This cover holds the oil sight glass on the side of a vacuum pump's boiler, and the oil level is read through it. Dimensions are from the glass's axis.

- Behind it is a flange, 150 mm outside, with six M6 threads 14 mm deep on a 133 mm circle, two of them on the vertical centre line.
- An 11 mm deep recess in the flange holds the glass, 110 mm across and 9.5 thick, on an O-ring. A graphite gasket, 110 by 90.2 mm and 1.5 thick, lies on the glass. The cover squeezes it to 1.3 mm and stops on the flange.
- Oil can stand anywhere in the 90.2 mm bore behind the glass.
- A scale 1 mm thick goes on the front with two M2 x 5 screws, 20.5 mm left of the axis, 33 above and 39 below. Its right edge is 7 mm left of the axis and must border the view.

The silicone oil reaches 240 °C. We need 150 a year.

The cover has to press a gasket evenly, show the whole oil range and carry a scale right beside the view. I cut it by laser from 8 mm mild steel, as a flat disc of 150 mm to match the flange. It is painted.

The view is an upright slot, 96 by 14 mm. It is longer than the 90.2 mm bore, so its ends hide no oil, and its left edge falls on the scale's edge. A round window of the full bore would leave no metal for the scale's screws, which sit 39 and 44 mm from the axis.

Six 6.6 mm holes on 133 mm clear the M6 screws. Through 8 mm of plate, an M6 x 20 screw has 12 mm left for the flange's 14 mm threads. The scale's M2 screws go 4 mm into the plate and so stay clear of the glass. Their two holes are too small for the laser in 8 mm plate, so they are drilled 1.6 mm and tapped M2 from the front, at least 5 mm deep, and masked before painting, since paint would clog so fine a thread; the program draws them at the thread's 2 mm. The back is plain, because the flange's recess already sets how far the gasket is squeezed.

The part in build123d (millimetres):

```python
"""Sight cover."""

from build123d import *

SIGHT_D = 150
COVER_T = 8
SIGHT_BOLTS = (133, 6, 6.6)
SLOT = (96, 14)
SCALE_AT = (-20.5, -3)
SCALE_SCREWS = 72


def bolt_circle(circle, count, *_):
    """Holes that straddle the x axis."""
    return PolarLocations(circle / 2, count, 180 / count)


SCALE_HOLES = [Pos(0, side * SCALE_SCREWS / 2) for side in (-1, 1)]

with BuildPart() as cover:
    with BuildSketch():
        Circle(SIGHT_D / 2)
        SlotOverall(*SLOT, rotation=90, mode=Mode.SUBTRACT)
    extrude(amount=COVER_T)
    with bolt_circle(*SIGHT_BOLTS):
        Hole(SIGHT_BOLTS[2] / 2)
    with Locations(SCALE_AT), Locations(*SCALE_HOLES):
        Hole(2 / 2)

result = cover.part
```
